Four upright screws lift the load of a delivery robot, and this part holds the bearing of one of them in the 5 mm chassis plate. The double-row bearing is 35 mm across and 15.9 high, and its lower face lies level with the plate's underside, the datum. It brings down 1,500 N, and up to 420 N upward if someone lifts the robot by its deck. A belt pulls sideways with up to 400 N, 33 mm above the datum. A 68 mm pulley turns 22 mm above the datum, and a slotted lock nut, 21 mm across, must be tightened on the screw from below. The plate may be cut and tapped as needed. Yearly need: 1,200.

The load comes down, so the bearing stands on a solid ledge and only the small upward pull is left to a circlip. The ledge is 2.5 mm thick: 1,500 N over a ring 35 across shears it at 1,500 / (π x 35 x 2.5) = 5.5 MPa. Its 30 mm bore leaves 4.5 mm all round the lock nut for a spanner.

The piece is round, so I turn it from 6061. A 44 mm pilot drops into the plate, and a flange 66 across and 6 thick lies on top with four holes for M5 on a 55 mm circle, which hold it against the belt's pull. The pilot is turned first and then gripped for the bearing's seat and the circlip's groove, which keeps them concentric. The seat is 34.98 mm, a light press. The top ends at 21 mm, 1 mm under the pulley.

CAD program (OpenSCAD, mm):

```openscad
// Bearing housing. z = 0 is the ledge that the bearing stands on.

$fn = 96;

SIDES = [1, -1];  // left, right
CLEAR_M5 = 5.5;  // ISO 273 clearance hole

CHASSIS_T = 5;
BEARING_D = 35;
BEARING_W = 15.9;
BEARING_SEAT = BEARING_D - 0.02;  // N7
LEDGE_T = 2.5;  // under the bearing's outer ring
LEDGE_BORE = 30;
CIRCLIP_GROOVE_D = 37;
CIRCLIP_GROOVE_W = 1.6;
HOUSING_D = 44;
HOUSING_H = 21;
FLANGE_D = 66;
FLANGE_T = 6;
FLANGE_CIRCLE = 55;

r = HOUSING_D / 2;
seat = BEARING_SEAT / 2;

module grid(wide, long) {
    for (i = SIDES, j = SIDES)
        translate([i * wide / 2, j * long / 2]) children();
}

// Four holes on a bolt circle.
module ring(d) {
    grid(d / sqrt(2), d / sqrt(2)) children();
}

module bore(d, low, high) {
    translate([0, 0, low]) cylinder(d = d, h = high - low);
}

// The half section (radius, z) of a turned piece.
module half_section() {
    polygon([
        [LEDGE_BORE / 2, -LEDGE_T],
        [r - 0.5, -LEDGE_T],
        [r, 0.5 - LEDGE_T],
        [r, CHASSIS_T],
        [FLANGE_D / 2, CHASSIS_T],
        [FLANGE_D / 2, CHASSIS_T + FLANGE_T],
        [r, CHASSIS_T + FLANGE_T],
        [r, HOUSING_H],
        [seat + 0.5, HOUSING_H],
        [seat, HOUSING_H - 0.5],
        [seat, 0],
        [LEDGE_BORE / 2, 0]
    ]);
}

difference() {
    rotate_extrude() half_section();
    bore(CIRCLIP_GROOVE_D, BEARING_W, BEARING_W + CIRCLIP_GROOVE_W);
    ring(FLANGE_CIRCLE) bore(CLEAR_M5, 0, HOUSING_H);
}
```
